Two thirds of the way up a survey boat's folding mast, a radio whip and a camera need places behind the mast. Measured from the axis of the 38.1 mm mast tube, the whip's M16 stud stands 306 mm to starboard and 115 mm aft, with a like place to port for a second antenna; the camera's stick-on foot, 26 x 44 mm, is centred 56 mm aft. Webs of 3 mm sheet below each arm carry vertical loads. A lamp housing fills the space in front, up to 10 mm ahead of the axis, and when the mast folds, anything more than 175 mm behind the axis strikes the deck. The whip and its nut weigh 0.15 kg, the camera with its foot 0.19 kg; salt spray; 20 a year.

The loads are small: at 3 g the whip's 0.15 kg is under 5 N at the end of an arm, and the camera's 0.19 kg is under 6 N close to the mast. The outline follows the places that have to be reached. I cut one flat piece from 3.04 mm 5052-H32, which welds to the mast and stands salt water.

Two arms sweep back to round pads of 52 mm, each with a 16.5 mm hole for an M16 stud. They taper to about 32 mm at the pads. Between them a tail, 88 mm wide at its end, gives the camera's foot a flat seat. It stops 172 mm behind the axis, just short of where it would strike on folding.

A closed hole round the mast would need metal in front, where the lamp housing sits. So the mast seat is a notch, 38.3 mm wide and open forward, and the plate ends 6 mm ahead of the axis, 4 mm clear of the housing. It slides onto the tube from behind, is welded, and is then powder coated.

CAD program (FreeCAD, mm):

```python
"""Lower spreader."""

import FreeCAD as App
import Part
from FreeCAD import Vector

SHEET = 3.04
MAST_Y = 500
MAST_D = 38.1
STUD_HOLE = 16.5
LOWER_TIP = (306, 615)
LOWER_PAD_R = 26
TAIL_Y = 672
TAIL_HALF = 44
SIDES = (-1, 1)  # starboard, port


def outline(points, z0, z1):
    """A polygonal plate; a third number rounds that corner."""
    corners = [Vector(p[0], p[1], z0) for p in points]
    face = Part.Face(Part.makePolygon(corners + corners[:1]))
    plate = face.extrude(Vector(0, 0, z1 - z0))
    for radius in sorted({p[2] for p in points if len(p) > 2}):
        middles = [Vector(p[0], p[1], (z0 + z1) / 2) for p in points if p[2:] == (radius,)]
        edges = [e for e in plate.Edges if any(e.CenterOfMass.distanceToPoint(m) < 0.01 for m in middles)]
        plate = plate.makeFillet(radius, edges)
    return plate


def mirrored(points):
    """Half an outline, completed about its second axis."""
    return [*points, *((-p[0], *p[1:]) for p in points[::-1] if p[0])]


def post(d, z0, z1, places=((0, 0),)):
    return [Part.makeCylinder(d / 2, z1 - z0, Vector(px, py, z0)) for px, py in places]


x, y = LOWER_TIP[0], LOWER_TIP[1] - MAST_Y
pads, tail = [(s * x, y) for s in SIDES], TAIL_Y - MAST_Y

p = outline(
    mirrored([(28, -6, 4), (x + 5, y - 15), (x - 5, y + 15), (20, 42, 8), (TAIL_HALF, tail, 8)]),
    -SHEET,
    0,
)
p = p.multiFuse(post(2 * LOWER_PAD_R, -SHEET, 0, pads)).removeSplitter()

# Mast slot, open at the front edge
r = (MAST_D + 0.2) / 2
arc = Part.Arc(Vector(r, 0, -SHEET - 1), Vector(0, r, -SHEET - 1), Vector(-r, 0, -SHEET - 1)).toShape()
sides = Part.makePolygon([
    Vector(-r, 0, -SHEET - 1),
    Vector(-r, -20, -SHEET - 1),
    Vector(r, -20, -SHEET - 1),
    Vector(r, 0, -SHEET - 1),
])
slot = Part.Face(Part.Wire([arc] + sides.Edges)).extrude(Vector(0, 0, SHEET + 2))
p = p.cut(slot)

for hole in post(STUD_HOLE, -SHEET - 1, 1, pads):
    p = p.cut(hole)

result = p
Part.show(result)
```
